Two charging plates lie on the flat nose of a mower, with bare cable terminals bolted to them. They need a lid that keeps rain off and holds the plates down, but leaves their outer edges open to the station's contacts. Datum: centre of the plates' upper faces; x right, y forward, in mm.

- Plates: 0.6 thick, from x ±21.5 to ±48, y -25 to 25. Contacts touch their turned-down outer edges.
- Screws: four 2.9 mm tapping screws at (±26, ±15) come up through nose and plates, and stand 6.7 above them.
- Terminals: at (±26, 0), with bolts reaching 5.4 high.
- The surrounding cover leaves a slot 99 wide, open at the front and closed at y -31.5.
- Height above the plates: at most 15.
- Hosing, sun, 100,000 a year.

The same four screws hold nose, plates and lid, so the plates need no fixings of their own. Each enters a boss that stands on the plate and has an 8 mm deep hole for the 6.7 mm of screw.

The lid is 98 mm wide and 66 mm long, and rises 11.4 mm above the plates. Its wings reach 1 mm beyond the plates' edges and shelter them from above. They stay 2 mm clear of the plates, and the turned-down edges remain open to the contacts.

Inside, a hollow 7.6 mm high clears the terminal bolts by 2.2 mm. Thin side walls stand on the plates, and end walls pass just beyond the plates' ends down to the nose, so spray can't run straight in to the terminals.

I mould it in ASA for the sun. Every wall and boss points down and the flanks slope, so a two-plate mould is enough.

The model, in build123d:

```python
"""Nose cap, in the mower's coordinates: the centre of the plates' upper faces lies at (0, 387, 181.6)."""

import math
from build123d import *

PILOT = 3.3
SMALL_PILOT = 2.45
SMALL_BOSS = 6.2
NOSE_TOP_Z = 181
NOSE_SCREWS = [(26, 372), (26, 402)]
NOSE_CAP = [(49, 358, 2), (49, 423, 4)]
PLATE_T = 0.6
CUT = Mode.SUBTRACT
SIDES = (-1, 1)


def slope(degrees):
    return math.tan(math.radians(degrees))


def both(*spots):
    """Each spot on the left and on the right."""
    return [(side * s[0], *s[1:]) for s in spots for side in SIDES]


def whole(half):
    """A symmetric outline from its right half."""
    return [*half, *((-c[0], *c[1:]) for c in reversed(half))]


def rect(width, length, r=0, at=(0, 0)):
    return [(at[0] + u * width / 2, at[1] + v * length / 2, r) for u, v in ((1, -1), (1, 1), (-1, 1), (-1, -1))]


def contour(corners, grow=0.0):
    """A closed outline through corners (x, y, and a radius if it is round), moved outward by grow."""
    if sum(a[0] * b[1] - a[1] * b[0] for a, b in zip(corners, [*corners[1:], corners[0]])) < 0:
        corners = corners[::-1]
    points, turns = [Vector(c[:2]) for c in corners], []
    for k, corner in enumerate(corners):
        u, v = (points[k] - points[k - 1]).normalized(), (points[(k + 1) % len(points)] - points[k]).normalized()
        tip = points[k] + (u + v).cross(Vector(0, 0, grow)) / (1 + u.dot(v))
        turn = math.atan2(u.cross(v).Z, u.dot(v))
        r = max(corner[2] + grow * math.copysign(1, turn), 0.3) if any(corner[2:]) else 0
        run = r * math.tan(abs(turn) / 2)
        turns.append((tip - u * run, tip + (v - u).normalized() * r * (1 / math.cos(turn / 2) - 1), tip + v * run) if r else (tip,))
    edges = []
    for turn, after in zip(turns, [*turns[1:], turns[0]]):
        if len(turn) > 1:
            edges.append(Edge.make_three_point_arc(*turn))
        edges.append(Edge.make_line(turn[-1], after[0]))
    return Wire(edges)


def prism(corners, z0, z1, draft=1.0, grow=0.0, on=Plane.XY):
    """An outline drawn from its root at z0 to z1, narrowing by the draft."""
    if not draft:
        return Solid.extrude(on.offset(z0) * Face(contour(corners, grow)), on.z_dir * (z1 - z0))
    return Solid.make_loft([on.offset(z0) * contour(corners, grow), on.offset(z1) * contour(corners, grow - abs(z1 - z0) * slope(draft))], ruled=True)


def post(d, z0, z1, draft=1.0, at=(0, 0), on=Plane.XY):
    """A round boss or pin of diameter d at its root z0, narrowing to z1 by the draft."""
    base, length = Plane(on.from_local_coords((*at[:2], z0)), x_dir=on.x_dir, z_dir=on.z_dir * math.copysign(1, z1 - z0)), abs(z1 - z0)
    return Solid.make_cone(d / 2, d / 2 - length * slope(draft), length, base) if draft else Solid.make_cylinder(d / 2, length, base)


def pilot(z0, z1, at=(0, 0), d=PILOT, on=Plane.XY):
    """The cored hole for a thread-forming screw that enters at z0."""
    return post(d, z0, z1, 0.7, at, on)


ALONG_Y = Plane((0, 0, 0), x_dir=(-1, 0, 0), z_dir=(0, 1, 0))  # sketch -x and z, draw along y
PLATE_Y = (NOSE_SCREWS[0][1] + NOSE_SCREWS[1][1]) / 2

foot, top = NOSE_TOP_Z + PLATE_T, 193
with BuildPart() as cap:
    add(prism(whole(NOSE_CAP), foot + 2, foot + 5, 2))
    add(prism(whole([(38, 357, 2), (38, 421, 4)]), foot + 2, top, 20))
    add(prism(whole([(31, 350), (31, 430)]), top - 1.2, top + 1, -30), mode=CUT)  # between the two ridges
    add(prism(whole([(38, 357, 2), (38, 421, 4)]), foot + 2, top - 3.8, 20, grow=-2.7), mode=CUT)
    add([post(SMALL_BOSS + 0.3, top - 3, foot, 1, at) for at in both(*NOSE_SCREWS)])
    add([pilot(foot, top - 3.4, at, SMALL_PILOT) for at in both(*NOSE_SCREWS)], mode=CUT)
    across = prism(whole([(37.3, NOSE_TOP_Z), (37.4, foot + 2), (34.6, top - 3)]), 350, 430, 0, on=ALONG_Y)
    add([prism(rect(80, 2, 0, (0, y)), top - 3, NOSE_TOP_Z + 0.1, 1) & across for y in (360.8, 413)])  # end walls
    add([prism(rect(2, 52, 0, at), foot + 2, foot, 1) for at in both((36.6, PLATE_Y))])  # side walls, which keep the rain off the terminals

result = cap.part
```
